A shelf on a cart holds 40 feeders by their noses while their bodies hang out in front. The bare shelf plate is too flexible, and this part stiffens it from below. Measure from the plate's front edge.

- The plate is 304 stainless, 804 x 180 x 4 mm, and is bolted at its ends to rails whose facing sides are 740 mm apart.
- The full load is 650 N, spread along a centred row of 640 mm and acting 88 mm ahead of the front edge. The feeder tails are 373 mm ahead of it.
- The row may sag 2 mm at most, and the tails may drop 5 mm.
- Room under the plate: from 30 to 130 mm behind the front edge, and between the rails. A 2 mm plate will be welded onto each end.
- It is welded to the shelf plate. Keep the mass down.
- 1,200 a year, used indoors.

The load twists the shelf more than it bends it, so the beam has to be a closed section. I use 304 tube, 50 x 20 x 1.5 mm, laid flat and centred 62 mm behind the front edge. It is sawn to 730 mm; with the two end plates it stops 3 mm short of each rail.

The load is then 150 mm from the beam's axis, and each end takes 650 x 150 / 2 = 48,750 N mm. Shear in the wall is 48,750 / (2 x 897 x 1.5) = 18 MPa.

The tube's torsion constant is about 36,000 mm⁴ against 3,840 for the plate. Together they twist about 0.0034 rad between rail and middle, which lowers the tails by 1.5 mm; the flexing of the plate's ends and the rails comes on top.

In bending, tube and plate work together with about 37,000 mm⁴, and the row sags about 0.5 mm on simple supports. The tube adds only 1.1 kg. A plate with the tube's torsional stiffness would have to be 8.4 mm thick.

CAD program (FreeCAD, mm):

```python
"""Deck beam. Carries the feeders' weight, and the twist of their overhanging tails, from rail to rail.

The origin is the middle of the tube, 62 behind the plate's front edge and 10 below its underside; y points to the back, z up.
"""

import FreeCAD as App
import Part
from FreeCAD import Vector

LENGTH = 800
TUBE, TUBE_R = 30, 2
CROSS_L = LENGTH - 2 * TUBE
BEAM_W, BEAM_H, BEAM_WALL = 50, 20, 1.5  # the tube, laid flat under the plate
BEAM_L = CROSS_L - 10  # its end plates stand 3 off the side rails


def rounded_bar(width, height, radius):
    bar = Part.makeBox(BEAM_L, width, height, Vector(-BEAM_L / 2, -width / 2, -height / 2))
    long_edges = [e for e in bar.Edges if e.BoundBox.XLength > BEAM_L / 2]
    return bar.makeFillet(radius, long_edges)


outside = rounded_bar(BEAM_W, BEAM_H, TUBE_R)
inside = rounded_bar(BEAM_W - 2 * BEAM_WALL, BEAM_H - 2 * BEAM_WALL, TUBE_R - BEAM_WALL)
beam = outside.cut(inside)

result = beam
Part.show(result)
```
